The right front leg of a toy dog rocks about 19 degrees each way on a fixed post. Its axis is the origin: x to the tail, y up, depth outwards from the mid-plane.

The post is 4.0 mm, split, on an 8 mm collar whose face is at depth 17.3. Its barbs, 4.8 mm across, catch at 24.1, and it ends at 25.7. Their backs slope at 45 degrees, so that a firm pull frees them. A drive peg of 2.5 mm enters at (0.9, 10.3), from 18.1 to 22.6, out of a flat link whose outer face is at 18.1. The link's edge comes within 4.4 mm of the post's axis. Below y −6 the body reaches 14.6. Stay inside 32.

The floor is 25 mm below the post. A blocked foot meets up to 1.8 N. In another build the leg is an arm, hung on a 4 mm post at (5.2, −14.0). Children fit and remove it by hand. Make 200,000 a year.

A rocking leg wobbles if its bearing is short, so the eye runs along the post from depth 17.4 to 24.0, which is 6.6 mm. That leaves 0.1 mm to the collar and 0.1 mm to the barbs. The bore is 4.1 mm at its tight end and widens slightly towards the body, so the core can draw. Beyond it, a 5.6 mm counterbore gives the barbs room to open and to be squeezed out again.

The rest is a shell in moulded ABS, 1.3 mm thick (0.9 mm under the sunk band and seam) and open on the inside. Its rim at 18.4 clears the link. The drive peg gets a socket of 2.6 mm, long enough for the whole peg.

Low down there is more room beside the body, so foot and thumb reach in to depth 16.4, which gives a broader sole. The foot's walls are 1.2 mm, thinning to about 0.8 mm at the toe. A second 4.1 mm eye at (5.2, −14.0) serves the arm. On a post like the leg's, an eye from 18.4 to 20.0 would be only 1.6 mm long, and the arm would slide at least 3.2 mm and wobble. So this eye runs from 17.4 to 24.0, like the first, and has the same counterbore. At 16.4 the foot's rim would strike the collar: it would come within 3.6 mm of the eye's axis, and the collar's radius is 4.0 mm. That would hold the arm 0.9 mm out of its place, too far for the barbs to catch, so within 4.4 mm of the axis the rim is cut back to 17.4. The leg's outer face is lower here, at 24.7, so the post's end stands 1.0 mm proud of the arm.

The part in CadQuery (millimetres):

```python
"""Front leg right: x and y as in the brief, depth along -z. It is drawn with depth along +z, then mirrored."""

import math
import cadquery as cq

WALL = 1.3                  # the leg's shell
THIN_WALL = 1.2             # the foot
DRAFT, FINE_DRAFT = 1.0, 0.6
SEAM_WIDTH, SEAM_DEPTH = 0.7, 0.4
PLAY = 0.2                  # play of the eyes and the peg's socket, on the diameter; 0.1 less at their tight ends
CATCH_FLOAT = 0.1
LEAD_IN = 0.3


def polar(origin, radius, degrees):
    return origin[0] + radius * math.cos(math.radians(degrees)), origin[1] + radius * math.sin(math.radians(degrees))


def bearing(a, b):
    return math.degrees(math.atan2(b[1] - a[1], b[0] - a[0]))


SHOULDER = (0.0, 0.0)
POST_D = 4.0
POST_COLLAR_W = 17.3
POST_CATCH_W = 24.0
LINK_PEG_D = 2.5
LINK_PEG_W = 22.6
LEG_W = 18.4
ARM = ([(-3.9, 13.3, 2.3), (-8.7, -1.8, 8), (4.8, -22, 4.6), (13, -14.4, 5), (3.9, -1.4, 3), (8, 9.4, 2.3), (0, 15.2, 2.3)], 26.3, 1.9, (0, 1, 80))
FIST = ([(1.9, 12.4, 0.9), (3.4, 8.2, 0.9), (12.1, 11.2, 0.9), (10, 17.3, 0.9), (5, 15.7, 0.9)], 23.4, 0.7)
FINGERS, FINGER = [((6.4, 12.8), 109), ((8.5, 13.5), 109)], (6.0, 1.1)      # ribs in the fist
FRONT_FOOT = ([(1.6, -13.6, 1), (-7.6, -21.7, 1.1), (-6.8, -24.2, 1.1), (0.4, -25.4, 1.8), (6.8, -18.4, 1)], 21.0, 0.7)
FRONT_FOOT_HOLLOW = [(2.6, -14.4, 0.5), (-7, -22.9, 0.5), (0, -24.1, 0.6), (5.2, -18.3, 0.5)]
THUMB = ((-3.7, -15.1, 7.6), 20.2, 0.5)
FOOT_INNER_W = 16.4
ARM_BAND, ARM_SEAM = ((-7, 8.2), (8, 4.2), 2.7), ((-4, -13), (8.5, -5.1), SEAM_WIDTH)
SPARE_HOLE, WRIST = (5.2, -14.0), (0.9, 10.3)
COUNTERBORE_D, COLLAR_D, COLLAR_ROOM_D = 5.6, 7.6, 8.8     # the last is cut in the foot's rim, for the post's collar
KNOB_TOP = 28.8


def bar(a, b, width, radius=0):
    """The corners of a strip from a to b."""
    across = bearing(a, b) + 90
    return [(*polar(end, side * width / 2, across), radius) for end, side in ((a, -1), (b, -1), (b, 1), (a, 1))]


def oblong(centre, size, angle=0, radius=0):
    return bar(polar(centre, -size[0] / 2, angle), polar(centre, size[0] / 2, angle), size[1], radius)


def profile(shape, inset=0.0):
    """The outline of a circle (x, y, d) or of rounded corners, drawn in by inset."""
    if isinstance(shape, tuple):
        return cq.Wire.makeCircle(shape[2] / 2 - inset, cq.Vector(shape[0], shape[1], 0), cq.Vector(0, 0, 1))
    points, runs = [cq.Vector(x, y, 0) for x, y, _ in shape], []
    for k, (point, (_, _, radius)) in enumerate(zip(points, shape)):
        come, go = (point - points[k - 1]).normalized(), (points[(k + 1) % len(points)] - point).normalized()
        turn = math.atan2(come.cross(go).z, come.dot(go))
        inward = cq.Vector(-come.y - go.y, come.x + go.x, 0).normalized()
        corner = point + inward * (inset / math.cos(turn / 2))
        radius = radius and max(radius - math.copysign(1, turn) * inset, min(radius, 0.5))
        tangent, rise = radius * abs(math.tan(turn / 2)), math.copysign(radius / math.cos(turn / 2) - radius, turn)
        runs.append((corner - come * tangent, corner + inward * rise, corner + go * tangent))
    edges = []
    for before, (start, middle, end) in zip(runs[-1:] + runs, runs):
        if (start - before[2]).Length > 1e-6:
            edges.append(cq.Edge.makeLine(before[2], start))
        if (end - start).Length > 1e-6:
            edges.append(cq.Edge.makeThreePointArc(start, middle, end))
    return cq.Wire.assembleEdges(edges)


def pad(shape, base, top, edge=0.0, crown=None, inset=0.0, draft=DRAFT):
    """An outline drawn from base to top with draft; upward, its far face may be crowned and its far edge rounded."""
    outline = profile(shape, inset)
    if top < base:
        far = outline.offset2D(-(base - top) * math.tan(math.radians(draft)), "intersection")[0]
        ends = [outline.translate(cq.Vector(0, 0, base)), far.translate(cq.Vector(0, 0, top))]
        return cq.Workplane(obj=cq.Solid.makeLoft(ends, True))
    block = (
        cq.Workplane("XY", origin=(0, 0, base))
        .newObject([outline.translate(cq.Vector(0, 0, base))])
        .toPending()
        .extrude(top - base - inset + bool(crown), taper=draft)
    )
    if crown:
        ball = cq.Workplane("XZ", origin=(crown[0], crown[1], top - crown[2])).sphere(crown[2] - inset)
        block = block.intersect(ball)
    if edge - inset > 0.15:
        block = block.faces("%SPHERE" if crown else ">Z").edges().fillet(edge - inset)
    return block


def seat(centre, d, mouth, floor, lead_in=LEAD_IN, draft=0.0):
    """The room of a round seat: d at its floor, with a lead-in at its mouth."""
    r = d / 2 + (floor - mouth) * math.tan(math.radians(draft))
    return (
        cq.Workplane("XZ")
        .polyline([(0, mouth), (r + lead_in, mouth), (r, mouth + lead_in), (d / 2, floor), (0, floor)])
        .close()
        .revolve(360, (0, 0, 0), (0, 1, 0))
        .translate((*centre, 0))
    )


def skin(blocks, base, inset):
    """The blocks of a shell as one solid; with an inset, what lies that far under its surface."""
    first, *others = [pad(shape, base, *rest, inset=inset) for shape, *rest in blocks]
    for other in others:
        first = first.union(other)
    return first


def strip(a, b, width):
    """The cutter for a band or seam that runs round a leg."""
    return pad(bar(a, b, width + 0.2), KNOB_TOP, LEG_W - 0.5, draft=FINE_DRAFT)


thrust = POST_COLLAR_W + CATCH_FLOAT

leg = skin([ARM], LEG_W, 0)
for cut in (ARM_BAND, ARM_SEAM):
    leg = leg.cut(strip(*cut))
leg = leg.union(skin([ARM], LEG_W, SEAM_DEPTH))
leg = leg.union(skin((FIST, FRONT_FOOT, THUMB), LEG_W, 0))
for shape, *_ in (FRONT_FOOT, THUMB):       # foot and thumb reach in under the chest
    leg = leg.union(pad(shape, LEG_W, FOOT_INNER_W))
leg = leg.cut(skin((ARM, FIST, THUMB), FOOT_INNER_W, WALL))
leg = leg.cut(pad(FRONT_FOOT_HOLLOW, FOOT_INNER_W, FRONT_FOOT[1] - THIN_WALL))
leg = leg.cut(pad((*SPARE_HOLE, COLLAR_ROOM_D + 0.1), FOOT_INNER_W - 1, thrust))      # clears the collar in the build as an arm
for centre, angle in FINGERS:
    leg = leg.union(pad(oblong(centre, FINGER, angle), FIST[1] - WALL / 2, LEG_W, draft=FINE_DRAFT))

# eyes for the post (the lower one is for the build as an arm), and the socket for the link's peg
eyes = pad((*SHOULDER, COLLAR_D + 0.3), KNOB_TOP, LEG_W, draft=FINE_DRAFT)
for shape in ((*SPARE_HOLE, COLLAR_D + 0.3), (*WRIST, LINK_PEG_D + 2.6)):
    eyes = eyes.union(pad(shape, KNOB_TOP, LEG_W, draft=FINE_DRAFT))
leg = leg.union(eyes.intersect(skin([ARM], LEG_W, WALL / 2)))
for place in (SHOULDER, SPARE_HOLE):
    leg = leg.union(pad((*place, COLLAR_D), LEG_W, thrust))
    leg = leg.cut(seat(place, POST_D + PLAY - 0.1, thrust, POST_CATCH_W, draft=FINE_DRAFT))
    leg = leg.cut(pad((*place, COUNTERBORE_D + 0.1), KNOB_TOP, POST_CATCH_W, draft=FINE_DRAFT))
leg = leg.cut(seat(WRIST, LINK_PEG_D + PLAY - 0.1, LEG_W, LINK_PEG_W + 1, draft=FINE_DRAFT))

result = leg.mirror("XY")
```
